A battery hatch on top of a drone's body is opened at every pack change. This is its cover. It must come off by hand, keep out rain and continue the body's outline.

Datum: body axis, z = 0 at the body's seam.

- Body outline to continue: a 118 mm arc centred at radius 122, z = 0, running tangent into a crown that peaks at z = 162.
- Ledge round the hatch: z = 80, about 209 mm in radius.
- Raised rim of the hatch: a sphere of radius 306.4 centred at z = -147.1. The cover's inside stands 1.4 mm off it, to squeeze a 2 mm foam tape at radius 184.
- Six quarter-turn studs with 4 mm shanks and 11 mm flanges, every 60° from 0°, square to the crown and 38.5° from the axis.
- Packs below reach z = 84 within radius 178.
- Load: air flow and handling only.
- 200 a year.

One formed polycarbonate dome does the job, 1.35 mm thick and painted. It's a shallow shape with its widest edge open, so it needs only a simple mould and a trim.

The crown's radius follows from the outline: 309.1 mm is the sphere that peaks at z = 162 and meets the 118 mm flank without a kink. With the wall taken off, its inside lies 1.4 mm above the hatch rim, as the foam needs. At the packs' corners the inside is still about 20 mm above them.

I end the edge at z = 81, 1 mm above the ledge. The lid then rests on its foam and can't be held up by hard contact at the edge.

The stud holes are 6 mm for 4 mm shanks. Each stud can float by 1 mm, which absorbs forming and drilling errors, and its 11 mm flange still covers the hole.

The part in build123d (millimetres):

```python
"""Lid."""

import math
from build123d import *

BODY_R = 240
DOME_H = 162
FLANK_R = 118
CROWN_R = ((BODY_R - FLANK_R) ** 2 + DOME_H**2 - FLANK_R**2) / (2 * (DOME_H - FLANK_R))  # tangent to the flank
SHELL = 2
LID_T = 1.35
LEDGE_Z = 80
LID_LIFT = 1
LID_STUDS = 6
LID_STUD_TILT = 38.5
LID_STUD_HOLE = 6
LID_STUD_PLACES = [Pos(0, 0, DOME_H - CROWN_R) * Rot(0, 0, 360 / LID_STUDS * k) * Rot(0, LID_STUD_TILT, 0) * Pos(0, 0, CROWN_R) for k in range(LID_STUDS)]


def drills(holes):
    with BuildPart() as bits:
        for place, diameter in holes:
            with Locations(place):
                Cylinder(diameter / 2, 4 * SHELL)
    return bits.part


def dome_section(inset, base):
    """Half the dome above the height base: the crown, and the flank that it runs into."""
    meet = math.degrees(math.atan2(CROWN_R - DOME_H, BODY_R - FLANK_R))
    with BuildSketch(Plane.XZ) as section:
        with BuildLine():
            flank = CenterArc((BODY_R - FLANK_R, 0), FLANK_R - inset, 0, meet)
            crown = CenterArc((0, DOME_H - CROWN_R), CROWN_R - inset, meet, 90 - meet)
            Polyline(crown @ 1, (0, 0), flank @ 0)
        make_face()
        with Locations((0, base)):
            Rectangle(2 * BODY_R, DOME_H, align=Align.MIN, mode=Mode.INTERSECT)
    return section.sketch


with BuildPart() as lid:
    revolve(dome_section(0, LEDGE_Z + LID_LIFT), Axis.Z)
    revolve(dome_section(LID_T, LEDGE_Z), Axis.Z, mode=Mode.SUBTRACT)
    add(drills([(place, LID_STUD_HOLE) for place in LID_STUD_PLACES]), mode=Mode.SUBTRACT)

result = lid.part
```
